- Top of a lid knob on a teapot: closes a hollow stem and gives the fingers a smooth edge to lift by.
- Stem: its round mouth is 25.6 mm across outside and 0.4 mm thick. Just below the mouth it narrows as a cone, 22 degrees from upright.
- The stem is already fixed to the lid, and its inside can't be reached once the cap is on.
- Lifting takes under 2 N at the edge. The cap must also stay on through knocks and hot washing.
- Room above the stem's mouth: 15 mm.
- Bare fingers touch it just after the pot is filled.
- 100,000 a year.

Since the inside is out of reach, the cap has to hold from the outside. It is drawn in one step from 0.4 mm stainless 304 as a shallow dome with a straight skirt, which slips over the stem's mouth. The skirt is then crimped inward.

It lies on the cone for about 1.5 mm and closes in by about 0.7 mm on the radius, so the cap can't lift off without opening the crimp. No weld marks the polished dome.

The cap is 26.4 mm across and rises 4.2 mm above the stem's mouth. A 1 mm radius joins dome and skirt, so the knob's widest edge is smooth. The skirt's cut edge below it stands 0.4 mm proud of the stem and meets the fingertips as they lift; left square, it would scrape them. So it is deburred and its outer corner rounded by 0.1 mm before the cap is crimped on. Two weaknesses stay: the crimp is a dry joint that washing water may enter, and the bare steel gets hot, an estimated 66 °C after filling, so it suits only a brief touch.

The model, in FreeCAD:

```python
"""Knob cap. The skirt is crimped onto the stem's cone.

Origin: the middle of the stem's underside, 12.2 mm below its mouth; z points up.
"""

from math import atan2, cos, degrees, radians, sin

import FreeCAD as App
import Part
from FreeCAD import Vector

KNOB_T = 0.4
STEM_R, STEM_H = 12.8, 12.2
STEM_CORNERS = [(6.5, 0), (7.4, 3.4), (11.3, 8.1), (STEM_R, 11.8)]
STEM_RADII = [1.2, 6, 6, 1]
CAP_EDGE_R, CAP_SLOPE, CAP_LAP = 1, 29, 1.8
LIP_ROUND = 0.1  # on the skirt's outer corner, which the fingertips meet; made before crimping

(x0, z0), (x1, z1) = STEM_CORNERS[-2:]
cone = Vector(x1 - x0, 0, z1 - z0).normalize()
corner = Vector(x1, 0, z1) + Vector(1, 0, -cone.x / (1 + cone.z)) * KNOB_T
lean = degrees(atan2(cone.x, cone.z))


def on_arc(centre, radius, angle):
    """The point of an arc at this angle from the horizontal."""
    return centre + Vector(cos(radians(angle)), 0, sin(radians(angle))) * radius


def cap_line(inset):
    """Points of the cap's line, this far inside its outside: the skirt, the edge, the dome."""
    lip = corner - cone * CAP_LAP + Vector(-cone.z, 0, cone.x) * inset

    crimp_r = STEM_RADII[-1] + KNOB_T
    crimp = Vector(STEM_R + KNOB_T - crimp_r, 0, corner.z + crimp_r * cone.x / (1 + cone.z))
    edge = Vector(STEM_R + KNOB_T - CAP_EDGE_R, 0, STEM_H)
    edge_end = on_arc(edge, CAP_EDGE_R, 90 - CAP_SLOPE)
    dome_r = edge_end.x / sin(radians(CAP_SLOPE))
    dome = Vector(0, 0, edge_end.z - dome_r * cos(radians(CAP_SLOPE)))

    return [
        lip,
        *(on_arc(crimp, crimp_r - inset, a) for a in (-lean, -lean / 2, 0)),
        *(on_arc(edge, CAP_EDGE_R - inset, a) for a in (0, (90 - CAP_SLOPE) / 2, 90 - CAP_SLOPE)),
        on_arc(dome, dome_r - inset, 90 - CAP_SLOPE / 2),
        Vector(0, 0, dome.z + dome_r - inset),
    ]


outer = cap_line(0)
inner = cap_line(KNOB_T)

profile = Part.Wire([
    segment.toShape()
    for segment in (
        Part.LineSegment(outer[0], outer[1]),
        Part.Arc(outer[1], outer[2], outer[3]),
        Part.LineSegment(outer[3], outer[4]),
        Part.Arc(outer[4], outer[5], outer[6]),
        Part.Arc(outer[6], outer[7], outer[8]),
        Part.LineSegment(outer[8], inner[8]),
        Part.Arc(inner[8], inner[7], inner[6]),
        Part.Arc(inner[6], inner[5], inner[4]),
        Part.LineSegment(inner[4], inner[3]),
        Part.Arc(inner[3], inner[2], inner[1]),
        Part.LineSegment(inner[1], inner[0]),
        Part.LineSegment(inner[0], outer[0]),
    )
])
cap = Part.Face(profile).revolve(Vector(0, 0, 0), Vector(0, 0, 1), 360)

lip_edge = min(cap.Edges, key=lambda e: max(v.Z for v in e.Vertexes))
result = cap.makeFillet(LIP_ROUND, [lip_edge])
Part.show(result)
```
